Slides on an easel's mast and locks there, holding the jaw over a picture's top edge. Heights are from the body's lower end.

- Mast: 41.3 × 15.9 mm
- Behind the mast a 22.2 mm wide rib stands it 4 mm off a guide tube; the body must pass both
- A pressure plate, 50.1 mm wide, 47.6 mm tall and 6.35 mm thick, lies inside against the mast's front, with 0.5 mm of play at its edges
- An M10 weld nut with a 12.4 mm pilot sits on the front; its wing screw spans 51 mm
- The jaw joins the front, with its upper face 5 mm up
- End plates close top and bottom
- The screw can press with 2,500 N
- 300 a year

The screw pushes on the mast's front, so the body must pull on its back. A steel tube with its back milled open does both: 57.2 × 47.6 mm outside, 3 mm wall, sawn to 48.6 mm to give the pressure plate its play.

The opening is 25 mm wide, which passes the rib with 1.4 mm a side. It leaves two lips that overlap the mast by about 8 mm each. Being 3 mm thick, they run in the 4 mm space behind the mast with 1 mm to spare. Each takes 1,250 N about 8 mm from the side wall, or roughly 140 MPa, which S235 steel carries.

The 12.5 mm hole for the weld nut is 34 mm up, so the turning wings clear the jaw by 3.5 mm.

CAD program (OpenSCAD, mm):

```openscad
// Clamp body.

$fn = 96;

INCH = 25.4;  // tube, bar and sheet come in inch sizes
END_PLAY = 0.5;  // beside a turning piece, and between sawn or welded ones
CLAMP_W = 2.25 * INCH;
CLAMP_D = 15 / 8 * INCH;
CLAMP_WALL = 3;
CLAMP_SLOT = 25;
CLAMP_SCREW_UP = 34;
CLAMP_HOLE = 12.5;
PRESSURE_H = 15 / 8 * INCH;
CLAMP_H = PRESSURE_H + 2 * END_PLAY;
eps = 0.01;

module rounded_rect(w, h, r) {
    offset(r = r)
        square([w - 2 * r, h - 2 * r], center = true);
}

module tube(w, h, length, wall) {
    linear_extrude(length)
        difference() {
            rounded_rect(w, h, 2 * wall);
            rounded_rect(w - 2 * wall, h - 2 * wall, wall);
        }
}

module slot() {
    translate([-CLAMP_SLOT / 2, 0, -eps])
        cube([CLAMP_SLOT, CLAMP_D, CLAMP_H + 2 * eps]);  // passes the rib
}

module screw_hole() {
    translate([0, -CLAMP_D / 2 - eps, CLAMP_SCREW_UP])
        rotate([-90, 0, 0])
            cylinder(d = CLAMP_HOLE, h = 2 * CLAMP_WALL + eps);
}

module body() {
    difference() {
        tube(CLAMP_W, CLAMP_D, CLAMP_H, CLAMP_WALL);
        slot();
        screw_hole();
    }
}

body();
```
